A cabinet door turns on two lift-out-pin hinges, each made of two leaves. One leaf design must serve both door and post.

From the hinge axis:
- Door and post faces lie 5 mm to either side, parallel when shut.
- Each face has three M4 tapped holes on a line 15 mm from the axis, 30 mm apart.
- A steel strip on the post begins 25 mm from the axis.
- The pin is 5 mm. Each knuckle takes a plastic bush, 6 mm outside and 15 long, with a flange 10 mm across and 1 thick that runs against the next knuckle.

The hinge swings 191 degrees and takes a pull of up to 140 N in any direction. It is in sight and gets wiped with detergent. We need 8,000 leaves a year.

Four knuckles at an even 21.5 mm pitch allow a single stamping to do for both sides. It carries the first and third; turned upside down, it supplies the second and fourth. Each knuckle is 20.4 mm long, which leaves 1.1 mm for the 1 mm bush flange.

The material is 304 stainless, 2 mm thick and polished. Knuckles are curled through 300 degrees at an inside radius of 3 mm, to hold the 6 mm bush. The outside is then 10 mm, like the flange, and the leaf lies flat on its face 5 mm from the axis.

The leaf is 84.9 mm long and ends 24 mm from the axis, 1 mm short of the strip. Its worst load pulls square to the face: 140 N x 15 mm at the screw line, over 71 mm of metal left between 4.5 mm holes, gives about 44 MPa.

The model, in OpenSCAD:

```openscad
// Hinge leaf. Carries the first and third knuckle; the door's leaf is the same piece upside down.

$fn = 96;
eps = 0.01;

DOOR_GAP = 10;
KNUCKLE = 20.4;
KNUCKLE_PITCH = 21.5;
CURL = 300;
LEAF_T = 2;
LEAF_W = 24;
LEAF_BACK = 5;
HINGE_L = 3 * KNUCKLE_PITCH + KNUCKLE;
CURL_R = DOOR_GAP / 2 - LEAF_T;
KNUCKLES = [for (k = [0:3]) (k - 1.5) * KNUCKLE_PITCH];
LEAF_HOLES = [-30, 0, 30];
LEAF_HOLE_AT = 15;
LEAF_HOLE_D = 4.5;

// Open curl and the strip that joins it to the leaf, seen along the pin
module knuckle_profile() {
    r = CURL_R + LEAF_T;
    gap = 360 - CURL;
    difference() {
        circle(r);
        circle(CURL_R);
        polygon([[0, 0], [2 * r, 0], [2 * r * cos(gap), 2 * r * sin(gap)]]);
    }
    translate([CURL_R, 0])
        square([LEAF_T, LEAF_BACK + eps]);
}

difference() {
    union() {
        translate([CURL_R, LEAF_BACK, -HINGE_L / 2])
            cube([LEAF_T, LEAF_W - LEAF_BACK, HINGE_L]);
        for (k = [0, 2])
            translate([0, 0, KNUCKLES[k]])
                linear_extrude(KNUCKLE, center = true)
                    knuckle_profile();
    }
    for (z = LEAF_HOLES)
        translate([CURL_R - eps, LEAF_HOLE_AT, z])
            rotate([0, 90, 0])
                cylinder(d = LEAF_HOLE_D, h = LEAF_T + 2 * eps);
}
```
